- Dark front panel of a robot, with two cameras behind it. Datum: floor at the robot's middle; x forward, y left.
- It fills a dip in the skin: half-width 153 at z 62, 184 at z 129, top at z 153. Corner lamps bound it above z 129. The dip's corners are rounded, R14 at the foot and R20 where it turns outward under the lamps.
- A hollow cover rests on the panel's top edge and hides what lies behind it. Its ribs reach down behind the panel to z 146, at y ±20 and ±160.
- Its face continues the skin: bowed R1200, foremost x 452.5 at the top, leaning 1°.
- Cameras: bodies 54 x 20, fronts at x 437, centres y ±96, z 131. Windows 48 x 16 stand 2.7 forward. Ears take screws 66 apart, on a plane 6 behind the front.
- Clear view: 50° toward the middle, 70° outward, 40° up and down.
- A steel bracket holds the panel from behind: face at x 432, screws at y ±40, z 72 and 143.
- Light knocks only; 1,000 a year.

The cameras sit about 11 mm behind the face, so the panel needs a funnel in front of each. A funnel grows from 54 x 21 at the window to about 90 x 40 at the face. Its flanks open the view 57° inward, 80° outward and 44° up and down.

Such shapes call for moulding. The panel is ABS with a 3 mm wall that follows behind the funnels. Their inside corners are rounded R1.4. A gap of 0.5 to 0.7 mm runs along the foot and the sides; the cover rests on the top edge.

The dip runs on under each lamp to y ±197. A panel that stopped at y ±184 would leave a wedge open there, 5 mm high and 13 mm long. So the panel runs on to y ±188, in a tongue that tapers from 3.3 to 0.9 mm high; by y ±190 it would thin to nothing. What stays open is 2.7 mm high at most and 9 mm long.

No screw shows. Four drafted bosses reach back to the bracket, and four shorter ones carry the cameras. All have 2.3 mm holes for tapping screws, so there are no inserts to fit. The gate is on a tab 14 mm wide behind the top edge, where its mark stays out of sight.

CAD program (CadQuery, mm):

```python
"""Nose panel."""

import math
import cadquery as cq

LENGTH = 925
WIDTH = 620
BUMPER_OUT = 10
NOSE_X, SIDE_Y = LENGTH / 2 - BUMPER_OUT, WIDTH / 2 - BUMPER_OUT
BOW_R, CORNER_R = 1200, 130
CORNER_Y = SIDE_Y - CORNER_R
BOW_ANGLE = math.asin(CORNER_Y / (BOW_R - CORNER_R))
CORNER_X = NOSE_X - BOW_R + (BOW_R - CORNER_R) * math.cos(BOW_ANGLE)
SIDES = (-1, 1)
SKIRT_TOP = 153
PANEL_WALL = 3
DRAFT = 1
SEAM = 0.5
NOSE_Z, NOSE_FOOT_Y, NOSE_TOP_Y, LIGHT_Z = 62, 153, 184, 129
TONGUE_Y = 188  # the panel runs on that far under the lights
NOTCH = [(-88, SKIRT_TOP), (-66, LIGHT_Z), (81, LIGHT_Z), (81, SKIRT_TOP)]  # seen square to a corner
CAMERA_Y, CAMERA_Z, CAMERA_X, CAMERA_WINDOW = 96, 131, 440, (48, 16)
CAMERA_EARS = 33
CAMERA_BOSS = 6
PANEL_BOSSES = [(y, z) for y in (-40, 40) for z in (72, 143)]
PANEL_BRACKET_X = 432
RECESS_R = 1.4  # rounds the inside corners of the panels' recesses
GATE_TAB = (14, 9, 2.2)
PILOT_D = 2.3
BOSS_D = 6.5
PEG_DRAFT = 0.6


def slope(angle):
    return math.tan(math.radians(angle))


def outline(*corners):
    """A face through corners (x, y) or (x, y, radius)."""
    face = cq.Sketch().polygon([c[:2] for c in corners] + [corners[0][:2]])
    for c in corners:
        if len(c) > 2:
            face = face.vertices(cq.NearestToPointSelector((c[0], c[1], 0))).fillet(c[2]).reset()
    return face


def oblong(length, width, radius):
    return cq.Sketch().rect(length, width).vertices().fillet(radius).reset()


def boss(d, x, places, length):
    """Moulded bosses, d across at places (y, z) and drafted toward the wall ahead of them."""
    return cq.Workplane("YZ", origin=(x, 0, 0)).pushPoints(places).circle(d / 2).extrude(length, taper=-PEG_DRAFT)


def pilot(x, places, length):
    """The bosses' cored holes, narrowing toward the wall."""
    return cq.Workplane("YZ", origin=(x, 0, 0)).pushPoints(places).circle(PILOT_D / 2).extrude(length, taper=PEG_DRAFT)


def plan(out, z):
    """The body's outline at height z, out beyond the skirt's top edge."""
    r = CORNER_R + out
    x, y = CORNER_X + r * math.cos(BOW_ANGLE), CORNER_Y + r * math.sin(BOW_ANGLE)
    middle = (math.pi / 2 + BOW_ANGLE) / 2
    mid_x, mid_y = CORNER_X + r * math.cos(middle), CORNER_Y + r * math.sin(middle)
    side = SIDE_Y + out
    wire = cq.Workplane("XY", origin=(0, 0, z)).moveTo(CORNER_X, side)
    for s in SIDES:
        wire = (
            wire.lineTo(CORNER_X * s, -side * s)
            .threePointArc((mid_x * s, -mid_y * s), (x * s, -y * s))
            .threePointArc(((NOSE_X + out) * s, 0), (x * s, y * s))
            .threePointArc((mid_x * s, mid_y * s), (CORNER_X * s, side * s))
        )
    return wire.close().val()


def drum(out=0, z0=0, z1=200):
    """The room inside the skirt's drafted face, moved out."""
    rows = [plan(out - (SKIRT_TOP - z) * slope(DRAFT), z) for z in (z0, z1)]
    return cq.Workplane(obj=cq.Solid.makeLoft(rows, True))


def corner_plane(a=1, b=-1, radius=0):
    """A plane square to a corner's diagonal, radius out from the corner's centre; its y is the height."""
    way = cq.Vector(a, b, 0).normalized()
    return cq.Plane(cq.Vector(a * CORNER_X, b * CORNER_Y, 0) + way * radius, cq.Vector(-way.y, way.x, 0), way)


def nose_outline(grow=0):
    """The dip of the skirt between the lights."""
    half = [
        (NOSE_FOOT_Y + grow, NOSE_Z - grow, 14 + grow),
        (NOSE_TOP_Y + grow, LIGHT_Z - grow, 20 - grow),
        (NOSE_TOP_Y + 30, LIGHT_Z - grow),
        (NOSE_TOP_Y + 30, SKIRT_TOP + 10),
    ]
    return outline(*half, *[(-y, *rest) for y, *rest in half[::-1]])


def scoop(rows, wall=0):
    """A funnel along x through rows of (x, y, z, width, height, radius), or the wall behind it."""
    sections = [
        oblong(w + wall, h + wall / 2, r + wall / 4).moved(cq.Location((y, z, x - wall)))
        for x, y, z, w, h, r in rows
    ]
    return cq.Workplane("YZ").placeSketch(*sections).loft(ruled=True).faces("<X").edges().fillet(RECESS_R)


CAMERA_SCOOPS = [
    [
        (CAMERA_X, s * CAMERA_Y, CAMERA_Z, 54, 21, 10),
        (CAMERA_X + 13, s * (CAMERA_Y + 26), CAMERA_Z, 146, 46, 22),
    ]
    for s in SIDES
]


def end_panel(scoops):
    """The dark panel in the skirt's dip, with its recesses and the bosses for its bracket."""
    room = drum(-PANEL_WALL)
    for rows in scoops:
        room = room.cut(scoop(rows, PANEL_WALL))
    mouths = [edge for face in room.faces().vals() for mouth in face.innerWires() for edge in mouth.Edges()]
    room = room.newObject(mouths).fillet(RECESS_R)

    panel = (
        cq.Workplane("YZ", origin=(NOSE_X - 36, 0, 0))
        .placeSketch(nose_outline(-SEAM))
        .extrude(50)
        .intersect(cq.Workplane("XY").box(LENGTH, 2 * TONGUE_Y, SKIRT_TOP, centered=(False, True, False)))
        .intersect(drum())
        .cut(room)
    )
    for rows in scoops:
        panel = panel.cut(scoop(rows))

    notch = cq.Workplane(corner_plane(radius=60)).polyline(NOTCH).close().offset2D(SEAM, "intersection").extrude(90)
    panel = panel.cut(notch).cut(notch.mirror("XZ"))

    panel = panel.union(
        boss(BOSS_D - 0.5, PANEL_BRACKET_X, PANEL_BOSSES, NOSE_X - PANEL_BRACKET_X - PANEL_WALL - 0.3)
    ).cut(pilot(PANEL_BRACKET_X, PANEL_BOSSES, 16))

    width, reach, thickness = GATE_TAB
    tab = outline(
        (NOSE_X - reach, 1 - width / 2, 2),
        (NOSE_X - 1, -width / 2),
        (NOSE_X - 1, width / 2),
        (NOSE_X - reach, width / 2 - 1, 2),
    )
    return panel.union(cq.Workplane("XY", origin=(0, 0, SKIRT_TOP)).placeSketch(tab).extrude(-thickness))


boss_x = CAMERA_X - PANEL_WALL - CAMERA_BOSS
outer = [(s * (CAMERA_Y + CAMERA_EARS), CAMERA_Z) for s in SIDES]
inner = [(s * (CAMERA_Y - CAMERA_EARS), CAMERA_Z) for s in SIDES]

bosses = boss(BOSS_D - 1, boss_x, outer + inner, CAMERA_BOSS + 6)
for rows in CAMERA_SCOOPS:
    bosses = bosses.cut(scoop(rows, PANEL_WALL / 2))

windows = (
    cq.Workplane("YZ", origin=(CAMERA_X, 0, 0))
    .pushPoints([(s * CAMERA_Y, CAMERA_Z) for s in SIDES])
    .placeSketch(oblong(CAMERA_WINDOW[0] + 0.4, CAMERA_WINDOW[1] + 0.4, 8))
    .extrude(-PANEL_WALL)
)

nose = (
    end_panel(CAMERA_SCOOPS)
    .union(bosses)
    .cut(pilot(boss_x, outer, CAMERA_BOSS + 2))
    .cut(pilot(boss_x, inner, CAMERA_BOSS + 4.5))
    .cut(windows)
)

result = nose
```
